Wanted: the large gear of the first reduction in a robot's wheel drive, in a greased case.

- It meshes with an 18-tooth motor pinion of module 1 and 20° pressure angle, 12 mm wide, and turns five times slower.
- The shafts are 54 mm apart.
- Its own shaft is 14.03 mm thick, for a press fit in a 14 mm bore, with a 5 mm key standing 2 mm proud. It is pressed on, up to a shoulder 13 mm from the case's lid.
- The next gear starts 14 mm from the lid. The case leaves a round room of 97 mm diameter.
- The motor gives 0.45 N m at 3,200 rpm and 0.9 N m at peak, in both directions.
- It should last as long as the robot, without service.
- 400 a year.

Five times 18 teeth makes 90. At module 1 the pitch diameter is 90 mm, which with the pinion's 18 mm gives the 54 mm between shafts. The tips reach 92 mm and clear the case by 2.5 mm.

At peak the gear carries 0.9 × 5 = 4.5 N m, so its teeth see 4.5 / 0.045 = 100 N. On a 10 mm face that is about 23 MPa at the root. The face is 2 mm narrower than the pinion's, so small errors along the shafts don't shorten the contact. It also fits between lid and next gear, 1 mm short of the latter.

I turn it from 42CrMo4, broach the keyway, hob the teeth and harden them against wear, then grind the bore for the press fit. Cones of 0.5 mm at both ends of the bore guide it onto the shaft. The body is a plain disc: teeth right across the rim let the hob run out freely.

CAD program (build123d, mm):

```python
"""Lay gear. Its face toward the lid lies on z = 0, 3 mm from the lid."""

import math
from build123d import *

UP = (Align.CENTER, Align.CENTER, Align.MIN)
DOWN = (Align.CENTER, Align.CENTER, Align.MAX)
FAST_MODULE = 1
FAST_TEETH = 90
BACKLASH = 0.08
FAST_W = 10
LAY_D = 14
GEAR_SEAT = 22
HUB_BORE = 16
BORE_LEAD = 0.5
MOTOR_SHAFT = 8


def polar(radius, angle, x=0, y=0):
    return x + radius * math.cos(math.radians(angle)), y + radius * math.sin(math.radians(angle))


def rod(diameter, start, end, mode=Mode.ADD):
    """A cylinder along z in the open part."""
    with Locations((0, 0, start)):
        Cylinder(diameter / 2, end - start, align=UP, mode=mode)


def bore(diameter, start, end):
    rod(diameter, start, end, Mode.SUBTRACT)


KEYS = {  # DIN 6885 A: shaft, width and height, length, depth in the shaft, depth in the hub
    "motor": (MOTOR_SHAFT, 2, 8, 1.2, 1), "lay": (LAY_D, 5, 8, 3, 2.3), "gear": (GEAR_SEAT, 6, 10, 3.5, 2.8), "hub": (HUB_BORE, 5, 20, 3, 2.3)}


def gear_outline(module, teeth):
    """Involute teeth of 20 degrees; one is centred on x."""
    pitch = module * teeth / 2
    base, root, tip = pitch * math.cos(math.radians(20)), pitch - 1.25 * module, pitch + module
    involute = lambda r: math.degrees(math.sqrt((r / base) ** 2 - 1) - math.acos(base / r))
    half = lambda r: 90 / teeth - math.degrees(BACKLASH / 2 / pitch) + involute(pitch) - involute(max(r, base))
    radii = (max(base, root), pitch, tip)
    with BuildSketch() as outline:
        with BuildLine() as line:
            with BuildLine(mode=Mode.PRIVATE) as tooth:
                for way in (-1, 1):
                    ThreePointArc(*(polar(r, way * half(r)) for r in radii))
                    if base > root:
                        Line(polar(root, way * half(root)), polar(base, way * half(base)))
                CenterArc((0, 0), tip, -half(tip), 2 * half(tip))
                CenterArc((0, 0), root, half(root), 360 / teeth - 2 * half(root))
            add([edge.rotate(Axis.Z, 360 * k / teeth) for k in range(teeth) for edge in tooth.edges()])
        make_face(line.edges())
    return outline.sketch


def keyed_bore(key, length):
    shaft, width, _, _, depth = KEYS[key]
    bore(shaft, 0, length)
    Box(shaft / 2 + depth, width, length, align=(Align.MIN, Align.CENTER, Align.MIN), mode=Mode.SUBTRACT)


module = FAST_MODULE
teeth = FAST_TEETH
width = FAST_W
key = "lay"

with BuildPart() as gear:
    extrude(gear_outline(module, teeth), amount=width, dir=(0, 0, 1))
    keyed_bore(key, width)
    with Locations(Pos(0, 0, width), Rot(180, 0, 0)):
        Cone(KEYS[key][0] / 2, KEYS[key][0] / 2 + BORE_LEAD, BORE_LEAD, align=DOWN, mode=Mode.SUBTRACT)

result = gear.part
```
